A water-cooled baffle in a high-vacuum pump has two concentric stainless tubes with water at up to 3 bar between them, and a ring at each end that closes the water space and seals against a flange. From the ring's outer face, both tubes end at 9 mm: the liner is 116 mm outside and 112 mm in bore, with vacuum inside, and the jacket is 142 mm outside and 138 mm in bore; the flange opposite has an O-ring groove from 120 to 130 mm diameter, and M10 bolts pass outside on a 160 mm circle. Water pushes each ring outward with 1.3 kN (0.3 MPa × 4,390 mm²), the assembled baffle goes through a brazing furnace before it meets water, and 400 rings a year are required.

Each ring must join two tubes without leaks and give the O-ring a flat face. I turn it from a ring of 304L stainless and weld it to both tubes. The low carbon matters because the furnace heat could otherwise leave the steel open to corrosion in the water.

The bore is 112 mm, flush with the liner. The outside is 145 mm, which leaves 2.5 mm to the bolts and carries the sealing face 7.5 mm beyond the groove. Over the last 3 mm of its 9 mm thickness the edge tapers to 142 mm, so it meets the jacket flush at the weld.

A tongue 2 mm high stands between the tubes, from 116.4 to 137.6 mm across, and centres both with 0.2 mm of play at each wall. Beside the liner its corner is cut back by 1.5 mm, so that the weld leaves no narrow crevice in the water there. Beside the jacket the corner is cut back by only 0.4 mm, and a slit 0.2 mm wide and 1.6 mm deep stays open to the water, where the steel could corrode. That corner must be cut back by 1.5 mm too; the 0.5 mm of tongue left below it still centres the jacket, as it does the liner.

The part in OpenSCAD (millimetres):

```openscad
// Baffle rim. Its tongue falls away from the liner, so that the weld leaves no crevice in the water there.

$fn = 360;

WELD_GAP = 0.4;
EDGE = 0.4;
WALL = 2;
RIM_D = 145;
RIM_T = 9;
TONGUE = 2;
JACKET_D = 142;
LINER_D = 116;

bore = LINER_D - 2 * WALL;
inner = LINER_D + WELD_GAP;
outer = JACKET_D - 2 * WALL - WELD_GAP;
slope = TONGUE - 0.5;

module half_section() {
    polygon([
        [bore / 2, EDGE],
        [bore / 2 + EDGE, 0],
        [RIM_D / 2 - EDGE, 0],
        [RIM_D / 2, EDGE],
        [RIM_D / 2, RIM_T - 3],
        [JACKET_D / 2, RIM_T],
        [outer / 2, RIM_T],
        [outer / 2, RIM_T + TONGUE - EDGE],
        [outer / 2 - EDGE, RIM_T + TONGUE],
        [inner / 2 + slope, RIM_T + TONGUE],
        [inner / 2, RIM_T + TONGUE - slope],
        [inner / 2, RIM_T],
        [bore / 2, RIM_T]
    ]);
}

rotate_extrude() half_section();
```
